Job: pass torque from the first wheel of a servo train to the second, 4:1, while turning freely on a fixed hardened pin 2.01 mm across.

Heights are from the steel thrust face it stands on. The first wheel is 0.8 mm thick with a ground 3.70 mm bore, lies from 0 to 0.8, and must be fixed to this pinion. The driven wheel has 48 teeth, module 0.3, 20°, shift −0.5; it is 9.0 mm away and lies from 1.2 to 2.6. Another gear on the same pin starts at 3.0 and rests on this one. A large wheel, 16.5 mm across on an axis 10.5 mm away, has its underside at 3.2.

Torque peaks at 0.13 N m, speed at about 4,980 rpm, greased. Yearly need: 3,000.

A 4:1 step against 48 teeth gives 12 teeth. With the shift of +0.5 that the wheel gives back, the root circle is 3.15 mm, which leaves a rim of 0.56 mm round the bore.

I don't cut a separate hub for the wheel. The tooth tips are turned down to 3.725 mm over the first 0.8 mm and pressed into the 3.70 mm bore as far as the step. A small bevel starts them.

The length is 3.0 mm, up to the next gear's face. The teeth stop 0.2 mm short of it and a plain 3 mm collar takes the thrust. The large wheel's tips pass only 0.03 mm outside this pinion's, so I want the teeth's ends 0.4 mm below it and not 0.2. The collar is smaller than the root circle, so the hob runs out over it.

Steel 16MnCr5 is turned, reamed to 2.03 mm, hobbed and case-hardened, and the seat and ends are ground.

The model, in CadQuery:

```python
"""First pinion."""

from math import acos, cos, pi, radians, sin, tan
import cadquery as cq


class Teeth:
    def __init__(self, module, count, shift, addendum=0.9, pressure=20):
        self.module = module
        self.count = count
        self.shift = shift
        self.addendum = addendum
        self.pressure = pressure

    @property
    def pitch(self):
        return self.module * self.count / 2

    @property
    def tip(self):
        return self.pitch + self.module * (self.addendum + self.shift)

    @property
    def root(self):
        return self.pitch - self.module * (1.25 - self.shift)


FINE_SHIFT = 0.5
PINION_1 = Teeth(0.3, 12, FINE_SHIFT)
BACKLASH = 0.015  # off the teeth of each gear
WHEEL_1_FACE, WHEEL_2_FACE, WHEEL_3_FACE, OUTPUT_FACE = 0.8, 1.4, 2.5, 4.7
GEAR_1_LEVEL = 23.4
TRAIN_TOP = 34.2
GEAR_GAP = 0.4
WHEEL_2_LEVEL = GEAR_1_LEVEL + WHEEL_1_FACE + GEAR_GAP
PINION_3_LEVEL = WHEEL_2_LEVEL + WHEEL_2_FACE + GEAR_GAP
WHEEL_3_LEVEL = TRAIN_TOP - WHEEL_3_FACE
OUTPUT_WHEEL_LEVEL = WHEEL_3_LEVEL - GEAR_GAP - OUTPUT_FACE
PINION_1_LENGTH = PINION_3_LEVEL - GEAR_1_LEVEL
SEAT_1 = 3.7
THRUST_D, THRUST_LENGTH = 3, PINION_3_LEVEL - (OUTPUT_WHEEL_LEVEL - GEAR_GAP)  # the first pinion's teeth end short of the output wheel
PRESS_1 = 0.025
PRESS = 0.01
SMALL_LEAD_IN = 0.15
EDGE = 0.1
PIN_SEAT = 2
PIN_D, PIN_PLAY = PIN_SEAT + PRESS, 0.02  # the pins are bought oversize for their reamed seats
PIN_BORE = PIN_D + PIN_PLAY  # reamed, and in the gears not honed after hardening


def polar(radius, angle):
    return radius * cos(angle), radius * sin(angle)


def flank_angle(teeth, radius, thinner):
    """Half the angle that an involute tooth takes up at that radius."""
    pressure = radians(teeth.pressure)
    roll = acos(min(1, teeth.pitch * cos(pressure) / radius))
    thickness = teeth.module * (pi / 2 + 2 * teeth.shift * tan(pressure)) - thinner
    return thickness / (2 * teeth.pitch) + tan(pressure) - pressure - tan(roll) + roll


def gear_outline(teeth):
    """Involute teeth, the first of them on +x."""
    foot = teeth.pitch * cos(radians(teeth.pressure))
    radii, step = (foot, (foot + teeth.tip) / 2, teeth.tip), 2 * pi / teeth.count
    half = flank_angle(teeth, foot, BACKLASH)
    outline = cq.Workplane("XY").moveTo(*polar(teeth.root, -half))
    for middle in (step * k for k in range(teeth.count)):
        rising, falling = [
            [polar(r, middle + side * flank_angle(teeth, r, BACKLASH)) for r in radii]
            for side in (-1, 1)
        ]
        outline = (
            outline.lineTo(*rising[0])
            .threePointArc(rising[1], rising[2])
            .threePointArc(polar(teeth.tip, middle), falling[2])
            .threePointArc(falling[1], falling[0])
            .lineTo(*polar(teeth.root, middle + half))
            .threePointArc(
                polar(teeth.root, middle + step / 2),
                polar(teeth.root, middle + step - half),
            )
        )
    return outline.close()


def turned(profile):
    """A half section, as (radius, z) points, revolved about z."""
    return cq.Workplane("XZ").polyline(profile).close().revolve(360, (0, 0, 0), (0, 1, 0))


teeth = PINION_1
length = PINION_1_LENGTH
seat = SEAT_1 + PRESS_1
seat_length = WHEEL_1_FACE
collar = THRUST_LENGTH

land = seat / 2
seat_cut = turned([
    (land - SMALL_LEAD_IN, 0),
    (teeth.tip + 1, 0),
    (teeth.tip + 1, seat_length),
    (land, seat_length),
    (land, SMALL_LEAD_IN),
])

result = (
    gear_outline(teeth)
    .extrude(length - collar)
    .union(cq.Workplane("XY").circle(THRUST_D / 2).extrude(length))
    .cut(seat_cut)
    .faces(">Z")
    .workplane()
    .hole(PIN_BORE)
    .faces("<Z")
    .edges(cq.selectors.NearestToPointSelector((0, 0, 0)))
    .chamfer(EDGE)
)
```
